A floor scrubber's operator sets water flow, speed and working mode, and reads the battery gauge, on this panel. It lies on a 2 mm foam gasket on the console's sloping rear face, a plastic skin 244 wide and 180 high between its corners, with M5 threads at the corners of a 200 x 120 rectangle about the panel's centre. Behind each control, skin and gasket have a 36 mm hole that lets its body and nut through. The four controls have 22 mm threaded bodies and 27 mm nuts, three of them carry 36 mm knobs turned with wet or gloved hands, and 600 panels are needed a year.

The controls need a thin, firm seat that their nuts can clamp without creep, which a plastic skin doesn't give. I use 2 mm S235 sheet, laser cut and powder coated against splashes; a new layout then needs no new tool, only a new cutting file and the 36 mm holes in skin and gasket moved to match.

The panel is 216 x 136, which leaves 8 mm of edge beyond the screw centres and stays inside the face. Its corners are rounded to 8, and the screw holes are 5.5 for M5.

Four 22.3 holes take the control bodies. The flow and speed dials sit at 62 either side and 18 below the centre, the mode switch 24 above it and the gauge 28 below. The mode knob is then 75 from each dial, so 39 mm stays free between knobs for gloved fingers.

The model, in CadQuery:

```python
"""Dashboard."""

import cadquery as cq

DASH = (216, 136)
PANEL_T = 2
PANEL_LAP = 16
DIALS = [(-62, -18), (62, -18), (0, 24)]
GAUGE = (0, -28)

DASH_SCREWS = [v - PANEL_LAP for v in DASH]

flat = (
    cq.Workplane("XY")
    .rect(*DASH)
    .extrude(PANEL_T)
    .edges("|Z")
    .fillet(8)
    .faces(">Z")
    .workplane(origin=(0, 0, 0))
    .rarray(*DASH_SCREWS, 2, 2)
    .hole(5.5)
    .faces(">Z")
    .workplane(origin=(0, 0, 0))
    .pushPoints([*DIALS, GAUGE])
    .hole(22.3)
)

result = flat
```
